Customers who rent a robot arm add sensors at the hand and run the lead up the outside of the forearm. The forearm needs a fixed point where they can tie it.

- It sits on a painted aluminium cylinder, 92 mm across.
- Cables move behind the 3.5 mm wall, so the wall may not be drilled.
- It takes two cable ties up to 2.5 mm wide, at least 20 mm apart along the arm, so that the lead cannot swivel.
- A snagged lead pulls with 50 N along the arm.
- Packing foam and sleeves slide over it, so it needs no sharp edges.
- 200 a year; dry rooms.

Since the wall may not be drilled, the anchor is bonded, and its foot is shaped for that: 16 × 33 mm, hollowed to a 92.1 mm cylinder so that the glue film is even. The area is about 510 mm², so 50 N gives 50 / 510 = 0.1 MPa in shear. The lead lies on top of the block, with its middle about 12 mm above the glue, so the pull also tips the foot: 50 × 12 = 600 N mm on a section of 16 × 33² / 6 = 2900 mm³ gives 0.2 MPa of tension at one end. Both are little for a structural adhesive, and for sound paint under it.

The block stands 9 mm off the forearm. Two 3 mm holes cross its width, 23 mm apart, each with its centre 4.5 mm above the skin. That leaves about 3 mm of material over and under each tie. The lever on the glue comes from the block's height, not the holes', so the block is no higher than this needs. The corners have a 4 mm radius and the outer edges 2 mm, so sleeves slide over.

It is printed in PA12 powder, which gives the hollow foot and the cross holes without a mould, and painted to match.

CAD program (OpenSCAD, mm):

```openscad
// Cable anchor.

$fn = 96;

FORE_D = 92;
ANCHOR = [16, 33, 9];  // wide, high, proud
CORNER_R = 4;
EDGE_R = 2;

module bore(d, z0, z1) {
    translate([0, 0, z0])
        cylinder(d = d, h = z1 - z0);
}

// Round post with a rounded top edge
module post(r, h, edge) {
    rotate_extrude()
        polygon(concat(
            [[0, 0], [r, 0]],
            [for (i = [0 : 24])
                let (a = i * 90 / 24)
                [r - edge + edge * cos(a), h - edge + edge * sin(a)]],
            [[0, h]]
        ));
}

// Tie point for an outside lead, bonded to the forearm.
module make_anchor() {
    width = ANCHOR[0];
    height = ANCHOR[1];
    proud = ANCHOR[2];

    difference() {
        translate([FORE_D / 2 - 2, 0, 0])
            rotate([90, 0, 90])
                hull()
                    for (x = [-1, 1], y = [-1, 1])
                        translate([x * (width / 2 - CORNER_R), y * (height / 2 - CORNER_R), 0])
                            post(CORNER_R, proud + 2, EDGE_R);

        bore(FORE_D + 0.1, -height, height, $fn = 360);

        for (z = [-1, 1])
            translate([FORE_D / 2 + proud / 2, 0, z * (height / 2 - 5)])
                rotate([90, 0, 0])
                    bore(3, -width, width);
    }
}

make_anchor();
```
